A 9 g camera tilts between two metal walls and must stay where the pilot's fingers leave it, at up to 80 m/s². Design the piece between camera and right wall that holds it.

The wall's inner face is 1.5 mm from the camera. Shoulder screws (3 mm shoulder, 5 mm head) seat on the camera, with 3 mm under the head. The pivot is at y −100, z 25.5; the second screw is 5.5 mm behind it and swings from 10 to 40° below level.

The wall has two windows, as (y, z, corner radius).
Lower: (−110.7, 31.2, 2) (−115.3, 19.46, 2) (−103.6, 19.46, 1.8) (−102.2, 22.85, 0.8) (−98.7, 22.85, 0.4) (−98.5, 19.46, 1.8) (−91.6, 19.46, 1.8) (−91.6, 27.04, 1.8) (−96.2, 27.04, 0.8) (−97.8, 28.15, 1.8) (−102.2, 28.15, 0.8) (−104.4, 31.2, 1.8).
Upper: (−97, 38.2, 2) (−108, 38.2, 2) (−109.9, 33.4, 1.8) (−92.6, 33.4, 1.8).

1,500 a year.

Friction can do the holding if something soft stays squeezed between camera and screw heads. Silicone keeps its spring in heat and cold, and compression moulding suits so small a shape.

The screws leave 3 mm between head and camera. I make the piece 3.6 mm thick there: a 1.7 mm flange against the wall's inner face and 1.9 mm plugs in the windows. The squeeze is 0.6 mm, fixed by the shoulders and not by how hard someone tightens. The camera needs about 0.009 x 80 x 10 mm = 7 N mm; I expect some 150 N mm, to be tested.

Both plugs are 0.2 mm oversize all round, so they stay in the windows without glue. The flange joins them and overlaps the windows by about 1 mm, which keeps the piece from being pushed out through the wall.

The pivot hole is 3.1 mm. The second screw runs in a curved slot of the same width, from 10 to 40°.

The part in build123d (millimetres):

```python
"""Right insert, lying on its side: x here is the brief's y and runs aft, y is its z and runs up.
z = 0 is the wall's inner face, and +z points to the camera."""

import functools
import math
from build123d import *

CAMERA_PIVOT = (-100, 25.5)
TILT_LOW = 10
TILT_HIGH = 40
STOP_RADIUS = 5.5
SHOULDER_D = 3
SHOULDER_HEAD = 5


def stop_screw(tilt):
    """Where the camera's rear side screw stands at that tilt."""
    return CAMERA_PIVOT[0] + STOP_RADIUS * math.cos(math.radians(tilt)), CAMERA_PIVOT[1] - STOP_RADIUS * math.sin(math.radians(tilt))


SILL_Z, FINGER_Z = (round(stop_screw(tilt)[1] + way * SHOULDER_HEAD / 2, 2) for tilt, way in ((TILT_HIGH, -1), (TILT_LOW, 1)))
PIVOT_FLOAT = 0.15
PIVOT_LOW, PIVOT_HIGH = (CAMERA_PIVOT[1] + way * (SHOULDER_HEAD / 2 + PIVOT_FLOAT) for way in (-1, 1))
BAR_LOW, BAR_HIGH = 31.2, 33.4
WINDOW_TOP = [(-97, 38.2, 2), (-108, 38.2, 2)]
SILL_FRONT, SILL_BACK = (-115.3, SILL_Z, 2), (-91.6, SILL_Z, 1.8)
SILL_PAD = [(-103.6, SILL_Z, 1.8), (-102.2, PIVOT_LOW, 0.8), (-98.7, PIVOT_LOW, 0.4), (-98.5, SILL_Z, 1.8)]
BAR_PAD = [(-96.2, FINGER_Z, 0.8), (-97.8, PIVOT_HIGH, 1.8), (-102.2, PIVOT_HIGH, 0.8), (-104.4, BAR_LOW, 1.8)]
LOWER_WINDOW = [(-110.7, BAR_LOW, 2), SILL_FRONT, *SILL_PAD, SILL_BACK, (SILL_BACK[0], FINGER_Z, 1.8), *BAR_PAD]
UPPER_WINDOW = [*WINDOW_TOP, (-109.9, BAR_HIGH, 1.8), (-92.6, BAR_HIGH, 1.8)]
INSERT_RIM = [*WINDOW_TOP, SILL_FRONT, SILL_BACK, (-91.5, 32, 3)]
INSERT_PLUG, INSERT_FLANGE, INSERT_LIP = 1.9, 1.7, 1
INSERT_GRIP = 0.2  # tight on each side in the window
INSERT_HOLE = SHOULDER_D + 0.1


def rounded(corners, plane=Plane.XY, grow=0):
    """A closed outline through (x, y, corner radius)."""
    with BuildSketch() as sketch:
        Polygon(*[c[:2] for c in corners], align=None)
        for x, y, radius in corners:
            if radius:
                fillet(sketch.vertices().sort_by_distance((x, y, 0))[0], radius)
        if grow:
            offset(amount=grow)
    face = sketch.face()
    return plane * (face if face.normal_at().Z > 0 else -face)


@functools.cache
def make_left_insert():
    """Two silicone plugs on one flange for the wall's windows; the camera's rear screw runs in the curved slot."""
    with BuildPart() as insert:
        extrude(rounded(INSERT_RIM, grow=INSERT_LIP), amount=-INSERT_FLANGE)
        for window in (LOWER_WINDOW, UPPER_WINDOW):
            extrude(rounded(window, grow=INSERT_GRIP), amount=INSERT_PLUG)
        with BuildSketch():
            with Locations(CAMERA_PIVOT):
                Circle(INSERT_HOLE / 2)
            SlotArc(Edge.make_three_point_arc(stop_screw(TILT_LOW), stop_screw((TILT_LOW + TILT_HIGH) / 2), stop_screw(TILT_HIGH)), INSERT_HOLE)
        extrude(amount=INSERT_PLUG, both=True, mode=Mode.SUBTRACT)
    return insert.part


left = make_left_insert()

with BuildPart() as right:
    add(mirror(left, about=Plane.XY, mode=Mode.PRIVATE))

result = right.part
```
